Four M10 screws hold an overhanging aluminium beam down on a carriage plate. They come up through the beam's floor into a closed chamber that can only be reached from the beam's open end. This part receives them. We build 60 robots a year, with one in each.

Datum: the middle of the screw pattern, on the chamber's floor.

- Screws at ±85 mm along the beam and ±17 mm across it, reaching 13 mm above the floor.
- The chamber is 43 high. Across the beam it runs from 31 mm on one side of the datum to 34 mm on the other. Its open end is 115 mm away.
- The beam's overhang pulls the two screws nearest the open end with up to 4 kN each, on top of their tightening.
- Nobody can hold a spanner inside.

Loose nuts can't be held in a closed chamber, so all four threads go into one bar that slides in from the end. The chamber's walls keep it from turning while the screws are driven from below.

Bright S235 flat bar already has the right faces, so it is only sawn to length, drilled, tapped and zinc-plated. Steel threads stand repeated tightening better than threads in the beam's aluminium floor would.

At 12 mm thick the bar gives M10 a thread 1.2 diameters long, and the screws pass right through it. It is 55 wide, so it slides in with 3.5 mm free on the tighter side. Its 210 mm length leaves 20 mm beyond the outer screws and ends 10 mm inside the beam. The wide underside spreads the screws' pull over the aluminium floor.

The part in FreeCAD (millimetres):

```python
"""Nut bar."""

import FreeCAD as App
import Part
from FreeCAD import Vector

UP = Vector(0, 0, 1)
SIDES = (-1, 1)

BEAM_BOLTS = [(s * 85, y) for s in SIDES for y in (24, 58)]
NUT_BAR_L, NUT_BAR_W, NUT_BAR_T, NUT_BAR_Y = 210, 55, 12, 41
NUT_BAR_HOLES = [Vector(x, y - NUT_BAR_Y, 0) for x, y in BEAM_BOLTS]


def tapped(m, points, way, depth):
    return [Part.makeCylinder(m / 2, depth, p, way) for p in points]


bar = Part.makeBox(NUT_BAR_L, NUT_BAR_W, NUT_BAR_T, Vector(-NUT_BAR_L / 2, -NUT_BAR_W / 2, 0))
holes = tapped(10, NUT_BAR_HOLES, UP, NUT_BAR_T)

result = bar.cut(holes)
Part.show(result)
```
